- Guides a corrugated conduit where it enters a drone's folding arm. The conduit slides through as the arm folds, and bends sharply toward one side.
- Seat: a recess in the arm's end face, 30 mm across and 7 mm deep. Behind it the bore narrows to 26 mm.
- Conduit: 21.2 mm outside, with electric leads in it.
- Nothing may stand out of the end face, which closes metal to metal on the frame.
- No lubricant, some dust, -20 to 45 °C.
- 400 a year.

The conduit would saw at a metal edge each time the arm folds. This ring gives it a smooth way in: a bore of 22.5 mm, which leaves 0.65 mm all round, opening toward the face with a lip of 12 mm radius. At the inner end a 0.9 mm chamfer stops the ribs from catching on the way back.

Nylon slides on the plastic conduit without grease. The flared bore prints as easily as a straight one.

Outside it measures 29.8 mm, so there is 0.1 mm for glue. It rests on the step at the bottom of the recess, and the bent conduit presses it against that step or the wall. But folding draws the conduit out of the arm, and its ribs drag the ring toward the end face. Only the glue holds it then, so the ring is glued all round. Its front stays 0.3 mm under the end face, so it can't hold the joint open.

The model, in build123d:

```python
"""Lead bush."""

import math
from functools import cache
from build123d import *

GLUE_GAP = 0.1
LEAD_BUSH_D = 30
LEAD_BUSH_L = 7
LEAD_BUSH_BORE = 22.5
LEAD_LIP_R = 12
ON_FLOOR = (Align.CENTER, Align.CENTER, Align.MIN)
CUT = Mode.SUBTRACT


def rod(d, z0, z1, at=((0, 0),), on=Plane.XY, mode=Mode.ADD):
    with Locations(*[Location(on) * Pos(x, y, min(z0, z1)) for x, y in at]):
        Cylinder(d / 2, abs(z1 - z0), align=ON_FLOOR, mode=mode)


def bore(d, z0, z1, at=((0, 0),), on=Plane.XY):
    rod(d, z0, z1, at, on, CUT)


def lead_in(d, z, into, at=((0, 0),), on=Plane.XY, size=0.5):
    """Chamfers the mouth of a hole that runs from z toward into (1 or -1)."""
    with Locations(*[Location(on) * Pos(x, y, z) * Rot(180 * (into < 0), 0, 0) for x, y in at]):
        Cone(d / 2 + size, d / 2, size, align=ON_FLOOR, mode=CUT)


def bell_mouth(d, way):
    """Flares a bore along x toward the joint face; way is the side of that face that the piece lies on."""
    lip = LEAD_BUSH_L - 1
    with BuildSketch(mode=Mode.PRIVATE) as flare:
        with BuildLine():
            arc = CenterArc((way * lip, d / 2 + LEAD_LIP_R), LEAD_LIP_R, -90, -way * math.degrees(math.asin(lip / LEAD_LIP_R)))
            Polyline(arc @ 1, (0, 0), (way * lip, 0), arc @ 0)
        make_face()
    revolve(flare.sketch, Axis.X, mode=CUT)


@cache
def make_lead_bush():
    """The conduit slides through it, and bends over its lip."""
    with BuildPart() as bush:
        rod(LEAD_BUSH_D - 2 * GLUE_GAP, 0.3, LEAD_BUSH_L, on=Plane.YZ)
        bore(LEAD_BUSH_BORE, 0, LEAD_BUSH_L, on=Plane.YZ)
        bell_mouth(LEAD_BUSH_BORE, 1)
        lead_in(LEAD_BUSH_BORE, LEAD_BUSH_L, -1, on=Plane.YZ, size=0.9)
    return bush.part


result = make_lead_bush()
```
